Owners open the shocks by hand to change the oil, and this ring is what they unscrew. It clamps the shock's plastic eye onto the cylinder. Distances run down the shock from its mounting axis.

- Eye: a 9 mm neck, then a flange 12 mm across from 6 to 7.5 mm.
- Cylinder: an outside thread of 13 x 0.75 mm, from 8.2 to 12.8 mm.
- Diaphragm: silicone, with a rim 12 mm across and 0.9 mm thick. It keeps the oil in, squeezed to 0.7 mm between the eye's flange and the cylinder.
- Spring collar: 15 mm outside, 12.2 mm bore. It rests against the ring's lower end at 13 mm and pushes up with as much as 18 N.
- Mounting: a 5 mm spigot on the axis, on which the shock swings, and a 7 mm shoulder beside the eye.
- Shock tower: its flat face lies 8 mm from the shock's centre line.

Between eye and cylinder the pull is about 20 N. Oil inside, grit outside. 80,000 a year.

The tower allows less than 16 mm across, and the thread already takes 13. At 15 mm the ring clears the tower by 0.5 mm and leaves a wall of 1 mm round the thread, before its knurl. So thin a wall with a fine thread, opened often by hand, asks for metal: 6061-T6 aluminium, which needs no coating here.

It is turned, knurled, bored and threaded in one chucking, so that lip and thread run true, then parted off and tumbled.

The top is a lip 1 mm thick with a 9.5 mm hole. It passes the eye's neck with 0.25 mm all round and holds 1.25 mm of the flange's edge. Below the lip a plain bore of 12.25 mm centres the flange, and from 7.5 mm the thread begins.

The lower end stops at 13 mm, 0.2 mm past the cylinder's thread, and gives the spring collar a flat ring from 13 to 15 mm to press on, unbroken as far as the knurl's roots at 14.4 mm. The top edge is bevelled 0.6 mm.

Oily fingers would slip on a smooth outside, so it has a straight knurl of 60 grooves along its whole length. They are cut 0.3 mm deep, not pressed, so that the ring stays within 15 mm across. That leaves 0.7 mm of wall round the thread.

CAD program (FreeCAD, mm):

```python
"""Shock cap."""

import FreeCAD as App
import Part
from FreeCAD import Vector

CAP_TOP = 5
CAP_LIP = 6
CAP_END = 13
CAP_D = 15
CAP_THREAD = 13
CAP_PITCH = 0.75
KNURL_N = 60
KNURL_DEPTH = 0.3

Z_AXIS = Vector(0, 0, 1)


def turned(profile):
    """Revolves an (r, z) outline about z."""
    points = [Vector(r, 0, z) for r, z in profile]
    face = Part.Face(Part.makePolygon(points + points[:1]))
    return face.revolve(Vector(0, 0, 0), Z_AXIS, 360)


CAP_HOLE, CAP_CORE = 9.5, CAP_THREAD - CAP_PITCH
profile = [
    (CAP_HOLE / 2, CAP_TOP),
    (CAP_D / 2 - 0.6, CAP_TOP),
    (CAP_D / 2, CAP_TOP + 0.6),
    (CAP_D / 2, CAP_END),
    (CAP_THREAD / 2, CAP_END),
    (CAP_THREAD / 2, CAP_LIP + 1.5),
    (CAP_CORE / 2, CAP_LIP + 1.5),
    (CAP_CORE / 2, CAP_LIP),
    (CAP_HOLE / 2, CAP_LIP),
]

# Straight knurl for oily fingers: V grooves cut into the outside, from end to end
corners = [
    Vector(CAP_D / 2 + KNURL_DEPTH, 0, 0),
    Vector(CAP_D / 2, KNURL_DEPTH, 0),
    Vector(CAP_D / 2 - KNURL_DEPTH, 0, 0),
    Vector(CAP_D / 2, -KNURL_DEPTH, 0),
]
groove = Part.Face(Part.makePolygon(corners + corners[:1])).extrude(Vector(0, 0, CAP_END + 1))
grooves = [
    groove.rotated(Vector(0, 0, 0), Z_AXIS, 180 / KNURL_N + i * 360 / KNURL_N)
    for i in range(KNURL_N)
]

# The seam of the turned body lies in a groove, so every land stays one face
body = turned(profile).rotated(Vector(0, 0, 0), Z_AXIS, 180 / KNURL_N)
result = body.cut(grooves)
Part.show(result)
```
